In a stator winding machine, 200 upright spindles a year must turn a fixture to and fro by one tooth, with up to 30 N m from a servo gearbox. Measured down from the seat of the fixture's face plate, which has a 20 mm centre bore and four M6 screws on a 50 mm circle that enter 11 mm, the fixed housing begins at 14 mm, a 40 mm shaft seal fills 14 to 21 mm, two 30 x 62 x 16 mm angular contact bearings with a spacer between them fill 24 to 92 mm, an M30 x 1.5 lock nut 12 mm long follows, and a coupling with a 19 mm bore grips from 106 to 133 mm. The spindle enters from above with the seal already in place, scraps of wire fall round it, and the wire pulls sideways with 30 N, up to 160 mm above the seat.

All but the screw holes is round and shares one axis, so it is turned from C45, and the bearing seats are ground to 30.01 mm for a light press fit.

The diameters fall from the flange down, so bearings, spacer, nut and coupling all go on over the lower end. The nut draws both bearings against one shoulder and takes out their play.

That shoulder starts at 38 mm and widens to the seal's 40 mm over a short cone. The cone opens the lip as the spindle comes down; a square edge would catch it.

The flange is 64 mm across and 12 mm thick. It holds the 11 mm of M6 thread and turns 2 mm above the housing. A 20 mm spigot centres the face plate.

The thinnest part is the 19 mm end: 16 x 30,000 / (π x 19³) = 22 N/mm², which C45 carries easily.

The part in build123d (millimetres):

```python
"""Spindle. It stands upright, with z upward; the face plate's seat lies at z = 117."""

import math
from functools import cache
from build123d import *

UP = (0, 0, 1)
DOWN = (0, 0, -1)
CUT = Mode.SUBTRACT
BEARING_Z = (25, 77)
HOUSING_TOP = 103
SEAL_D = 40
SPINDLE_TOP = 117
PITCH = {3: 0.5, 4: 0.7, 5: 0.8, 6: 1, 8: 1.25, 10: 1.5, 12: 1.75, 16: 2}
FIT, SEAT = 0.02, 0.01  # the spigot is so much under the face plate's bore; a bearing's seat so much over the bearing's
SHAFT_STEEL = "steel C45"


def frame(origin, z=UP, x=None):
    return Plane(origin=tuple(origin), z_dir=tuple(z), x_dir=x).location


def shifted(points, way, by):
    return [tuple(c + by * w for c, w in zip(p, way)) for p in points]


def ring(circle, count, start=45, z=0):
    return polar(circle / 2, [start + k * 360 / count for k in range(count)], z)


def polar(r, angles, z=0):
    return [(r * math.cos(math.radians(a)), r * math.sin(math.radians(a)), z) for a in angles]


def outline(plane, corners):
    """A sketch through corners (u, v) or (u, v, radius)."""
    with BuildSketch(plane) as sketch:
        Polygon(*[c[:2] for c in corners], align=None)
        for u, v, r in (c for c in corners if len(c) > 2 and c[2]):
            fillet(sketch.vertices().sort_by_distance((u, v, 0))[0], r)
    return sketch.sketch


def turned(corners, mode=Mode.ADD):
    revolve(outline(Plane.XZ, corners), Axis.Z, mode=mode)


def boss(points, way, d, length, mode=Mode.ADD):
    with Locations(*[frame(p, way) for p in points]):
        Cylinder(d / 2, length, align=(Align.CENTER, Align.CENTER, Align.MIN), mode=mode)


def bore(points, way, d, depth):
    boss(points, way, d, depth, CUT)


PIECES = {}


def listed(name, entry):
    PIECES[name] = entry
    return cache


def made(name, material, finish, **more):
    return listed(name, {"folder": name.lower().replace(" ", "_"), "material": material, "finish": finish, **more})


def threads(points, way, d, depth, male=False, pitch=None):
    return [{"male": male, "d": d, "pitch": pitch or PITCH[d], "from": a, "to": b} for a, b in zip(points, shifted(points, way, depth))]


FACE_PLATE_CIRCLE = 50


@made("Spindle", SHAFT_STEEL, "ground steel", threads=threads([(0, 0, 12)], UP, 30, 13, True, 1.5))
def make_spindle():
    shoulder, seat, spigot = BEARING_Z[1] + 16, 15 + SEAT / 2, 10 - FIT / 2
    with BuildPart() as part:
        turned([(0, -16), (9, -16), (9.5, -15.5), (9.5, 12), (14, 12), (15, 13), (15, BEARING_Z[0] + 3), (seat, BEARING_Z[0] + 3), (seat, shoulder), (SEAL_D / 2 - 1, shoulder),
                (SEAL_D / 2, shoulder + 2.5), (SEAL_D / 2, HOUSING_TOP + 2), (32, HOUSING_TOP + 2), (32, SPINDLE_TOP), (spigot, SPINDLE_TOP), (spigot, SPINDLE_TOP + 5), (9, SPINDLE_TOP + 6), (0, SPINDLE_TOP + 6)])  # shaft seats 7206, thread M30 x 1.5
        bore(ring(FACE_PLATE_CIRCLE, 4, 0, SPINDLE_TOP), DOWN, 6, 12)
    return part.part


result = make_spindle()
```
